- Job: throttles the air of a small gripper, set by screwdriver, then locked with a nut.
- Datum: the plane of the valve seat, z = 0, z outward.
- Seat: a sharp-edged hole, 0.49 mm after anodising, about 0.5 mm long, opening into a 1.2 mm drilling.
- Housing: smooth 2.0 mm bore from z = 1.7 to 3.7, then M1.4 x 0.3 to z = 6.25. The needle enters from the seat's side.
- Locknut: M1.4, 1.2 mm high, on the housing's outer end.
- O-ring: 1 x 0.6 mm, sealing in the smooth bore.
- Adjustment: two turns from shut to a stop in the housing, about 0.016 mm² more opening a turn.
- Pressure: 0.7 MPa, proof 1.05 MPa; moist room air is possible.
- Volume: 5,000 a year.

The wanted opening per turn fixes the cone. With a 0.49 mm seat and 0.3 mm pitch, a half angle of 2° gives π x 0.49 x 0.3 x tan 2° = 0.016 mm². The nose reaches 0.8 mm into the seat, so after two turns, 0.6 mm, it is still inside.

Two 1.9 mm collars hold the O-ring between them. The groove is 1.05 mm in diameter, which leaves 0.475 mm for the 0.6 mm cord, a squeeze of 21 %. The outer collar ends at 3.1 mm and meets the end of the smooth bore at 3.7, which is the stop.

Behind it a 1.0 mm relief ends the M1.4 thread. The stem is long enough to stand 1.3 mm or more out of the nut, with a 0.4 mm screwdriver slot.

Stainless 420 is turned and then hardened and tempered tough, because the thin stem may be knocked and the fine cone must keep its size.

The part in FreeCAD (millimetres):

```python
"""Needle. Cone, two collars round the O-ring's groove, threaded stem. The outer collar keeps it from being screwed right out."""

import math
import FreeCAD as App
import Part
from FreeCAD import Vector

BODY_W = 22
ANODISE = 0.01  # thickness of the coat: half of it grows outward, so each hole closes by one thickness
SIDE_X = BODY_W / 2
FLOOR_X = 5.9  # the valve seat's plane, from the middle of the gripper's body
NEEDLE_M, NEEDLE_END_R = 1.4, 0.4
NEEDLE_OUT = 3.8  # beyond the body's side
NEEDLE_LIFT = 0.15
ORIFICE_D = 0.5  # the needle's seat as drilled
CONE_D = ORIFICE_D - ANODISE  # where the cone meets the anodised seat
NEEDLE_ANGLE = 2  # half angle: each turn opens 0.016 mm2, and the cone never leaves the seat
NEEDLE_NOSE, NEEDLE_NECK, NEEDLE_LEAD = 0.8, 0.4, 0.1  # the cone's length inside and outside the seat
NEEDLE_SLOT_W, NEEDLE_SLOT_DEPTH = 0.4, 0.4
COLLAR_D, COLLAR_W = 1.9, 0.3  # one on each side of the O-ring
NEEDLE_GROOVE_D, NEEDLE_GROOVE_W = 1.05, 0.8
NEEDLE_RELIEF_D, NEEDLE_RELIEF_W = 1, 0.9
GLAND_D = 2
GLAND_SPARE = 0.3  # for a needle that seats deeper
HOUSING_L = 3.4
NEEDLE_X = FLOOR_X + NEEDLE_LIFT  # the needle's origin is the circle that meets the seat
NEEDLE_L = SIDE_X + NEEDLE_OUT - NEEDLE_X
NEEDLE_GROOVE_FROM = SIDE_X - HOUSING_L - FLOOR_X + GLAND_SPARE
COLLAR_END = NEEDLE_GROOVE_FROM + NEEDLE_GROOVE_W + COLLAR_W
NEEDLE_THREAD_FROM = COLLAR_END + NEEDLE_RELIEF_W
NEEDLE_TIP_D = CONE_D - 2 * (NEEDLE_NOSE - NEEDLE_LEAD) * math.tan(math.radians(NEEDLE_ANGLE))
NEEDLE_ROOT_D = CONE_D + 2 * NEEDLE_NECK * math.tan(math.radians(NEEDLE_ANGLE))


def turned(*outline):
    """A solid of revolution about z, from its half section as (diameter, z)."""
    points = [Vector(d / 2, 0, z) for d, z in outline]
    face = Part.Face(Part.makePolygon(points + points[:1]))
    return face.revolve(Vector(0, 0, 0), Vector(0, 0, 1), 360)


def ring(outside, inside, height):
    return Part.makeCylinder(outside / 2, height).cut(Part.makeCylinder(inside / 2, height))


needle = turned((0, -NEEDLE_NOSE), (NEEDLE_TIP_D - 2 * NEEDLE_LEAD, -NEEDLE_NOSE), (NEEDLE_TIP_D, NEEDLE_LEAD - NEEDLE_NOSE), (NEEDLE_ROOT_D, NEEDLE_NECK),
                (COLLAR_D, NEEDLE_GROOVE_FROM - COLLAR_W), (COLLAR_D, COLLAR_END), (NEEDLE_RELIEF_D, COLLAR_END), (NEEDLE_RELIEF_D, NEEDLE_THREAD_FROM),
                (NEEDLE_M, NEEDLE_THREAD_FROM), (NEEDLE_M, NEEDLE_L), (0, NEEDLE_L))
end_edge = max(needle.Edges, key=lambda e: e.CenterOfMass.z)
needle = needle.makeFillet(NEEDLE_END_R, [end_edge])
needle = needle.cut(ring(GLAND_D, NEEDLE_GROOVE_D, NEEDLE_GROOVE_W).translated(Vector(0, 0, NEEDLE_GROOVE_FROM)))
slot = Part.makeBox(2 * NEEDLE_M, NEEDLE_SLOT_W, NEEDLE_SLOT_DEPTH,
                    Vector(-NEEDLE_M, -NEEDLE_SLOT_W / 2, NEEDLE_L - NEEDLE_SLOT_DEPTH))
needle = needle.cut(slot)

result = needle
Part.show(result)
```
